- What it does: a round side key on a toy's head. It carries an inlaid star that must stay upright.
- Datum: the key's axis, with height 0 at the plane where its back rests when released; outward is positive; mm.
- Ribs of the shell run fore and aft, 8 above and 8 below the axis, 0.9 thick at the middle and about 1.2 at the key's rim. They stop the key at -1.25 and hold it in at +1.25.
- The head's opening is cut to suit. The head's skin stands about 8.4 out on the axis.
- Switch: on the axis, face at -0.05, clicks at 3.5 N. The key holds a soft plug for it, 4.2 across and 3.9 long. The switch's board lies at -5.05.
- Star: five rounded points, 19 wide, 2.2 thick in the middle, top domed to a 58 radius. Its two 1.8 pegs stand 5 above and below the axis.
- Abuse: 90 N push or pull.
- Needed: 200,000 a year, for indoor use.

The key has to slide, carry a second colour and refuse to turn. It is a hollow ABS injection moulding, 30.6 mm across, parted at the back of its flange.

Its face stands 10.9 mm out, about 2.5 mm proud of the head, and takes the star's 58 mm dome, so both form one surface. The star's pocket has 0.1 mm of play and a 1.4 mm floor with two 2 mm holes for the pegs. Side walls are 1.8 mm.

The flange, 1.2 mm thick and 2 mm wide, fits between the stops with 0.05 mm of play beyond the travel.

Four lugs reach 2.9 mm inward between the ribs. They overlap the ribs by 1.65 mm even when released, and let the star turn only about 1 degree. At full travel they stay 0.9 mm off the board.

A cross-shaped stem grips the soft plug, whose end lies at height 0.

CAD program (CadQuery, mm):

```python
"""Ear."""

import math
import cadquery as cq

DRAFT = 0.6
TAPER = math.tan(math.radians(DRAFT))
LEAD = 0.4
PEG_HOLE = 2
PUSHER_D, PUSHER_L, PUSHER_SQUEEZE, PRONG_H = 4.2, 3.9, 0.3, 1.5
FLANGE_T = 1.2
FLANGE_W = 2
KEY_WALL = 1.8
STEM_W, STEM_T = 6.4, 1.2
KEY_RIB_X = 8
KEY_RIB_T = 0.9
KEY_BAY = KEY_RIB_X - KEY_RIB_T / 2 - 0.35  # half the width that goes between a key's ribs
EAR_D = 30.6
EAR_TOP = 45.3
EAR_DOME = 58
EAR_EDGE = 2.6
EAR_BACK, EAR_CEILING, EAR_LUG, EAR_LUG_H = 34.4, 41.7, 12, 2.9
STAR_TIP, STAR_VALLEY, STAR_TIP_R, STAR_VALLEY_R = 13.4, 6.6, 2.7, 2.4  # the sharp star, and its roundings
STAR_FLOOR, STAR_PLAY, STAR_PEG = 43.1, 0.1, 5


def seat(d, floor, mouth):
    """A round socket, open downward, with a lead-in at its mouth."""
    down = cq.Vector(0, 0, -1)
    depth = floor - mouth + 1
    socket = cq.Solid.makeCone(d / 2, d / 2 + depth * TAPER, depth, cq.Vector(0, 0, floor), down)
    lead_in = cq.Solid.makeCone(d / 2, d / 2 + LEAD + 0.1, LEAD + 0.1, cq.Vector(0, 0, mouth + LEAD), down)
    return socket, lead_in


def sector(inner, outer, start, end, z0, z1):
    """A piece of a ring about z."""
    return (
        cq.Workplane("XZ")
        .polyline([(inner, z0), (outer, z0), (outer, z1), (inner, z1)])
        .close()
        .revolve(end - start, (0, 0), (0, 1))
        .rotate((0, 0, 0), (0, 0, 1), start)
    )


def stem(foot, high):
    """A cross of two ribs, whose four prongs grip a pusher with its free end at the height foot."""
    floor = foot + PUSHER_L
    low = floor - PRONG_H
    grow = 2 * (high - low) * TAPER
    rib = (
        cq.Workplane("XY", origin=(0, 0, low))
        .rect(STEM_W, STEM_T)
        .workplane(offset=high - low)
        .rect(STEM_W + grow, STEM_T + grow)
        .loft(ruled=True)
    )
    cross = rib.union(rib.rotate((0, 0, 0), (0, 0, 1), 90))
    for tool in seat(PUSHER_D - PUSHER_SQUEEZE, floor, low):
        cross = cross.cut(cq.Workplane(obj=tool))
    return cross


def star(z, height, grow):
    """A rounded five-pointed star that stands on the height z, larger by grow all round."""
    corners = []
    for k in range(10):
        reach, angle = STAR_VALLEY if k % 2 else STAR_TIP, math.radians(90 + 36 * k)
        corners.append((reach * math.cos(angle), reach * math.sin(angle)))
    return (
        cq.Workplane("XY", origin=(0, 0, z))
        .polyline(corners)
        .close()
        .offset2D(grow, "intersection")
        .extrude(height)
        .edges("|Z")
        .filter(lambda e: math.hypot(e.Center().x, e.Center().y) > STAR_VALLEY + 1)
        .fillet(STAR_TIP_R + grow)
        .edges("|Z")
        .filter(lambda e: math.hypot(e.Center().x, e.Center().y) < STAR_VALLEY + 1)
        .fillet(STAR_VALLEY_R - grow)
    )


r, top, ceiling = EAR_D / 2, EAR_TOP - EAR_BACK, EAR_CEILING - EAR_BACK
rim = r - top * TAPER
shoulder = top - EAR_DOME + math.sqrt(EAR_DOME ** 2 - rim ** 2)
half = math.asin(rim / EAR_DOME) / 2

ear = (
    cq.Workplane("XZ")
    .polyline([
        (0, top),
        (0, ceiling),
        (r - KEY_WALL - ceiling * TAPER, ceiling),
        (r - KEY_WALL, 0),
        (r + FLANGE_W, 0),
        (r + FLANGE_W, FLANGE_T - LEAD),
        (r + FLANGE_W - LEAD, FLANGE_T),
        (r, FLANGE_T),
        (rim, shoulder),
    ])
    .threePointArc((EAR_DOME * math.sin(half), top - EAR_DOME + EAR_DOME * math.cos(half)), (0, top))
    .close()
    .revolve(360, (0, 0), (0, 1))
    .edges(cq.selectors.NearestToPointSelector((0, 0, shoulder)))
    .fillet(EAR_EDGE)
    .edges(cq.selectors.NearestToPointSelector((0, 0, ceiling)))
    .fillet(1)
)
ear = ear.cut(star(STAR_FLOOR - EAR_BACK, 5, STAR_PLAY))
ear = ear.cut(
    cq.Workplane("XY")
    .pushPoints([(0, STAR_PEG), (0, -STAR_PEG)])
    .circle(PEG_HOLE / 2)
    .extrude(top)
)
ear = ear.union(stem(0, ceiling))

# four lugs between the shell's ribs keep the star upright
last = math.degrees(math.asin(KEY_BAY / r))
for way in (0, 180):
    for start in (way - last, way + last - EAR_LUG):
        ear = ear.union(sector(r - KEY_WALL + 0.2, r, start, start + EAR_LUG, -EAR_LUG_H, 0))

result = ear
```
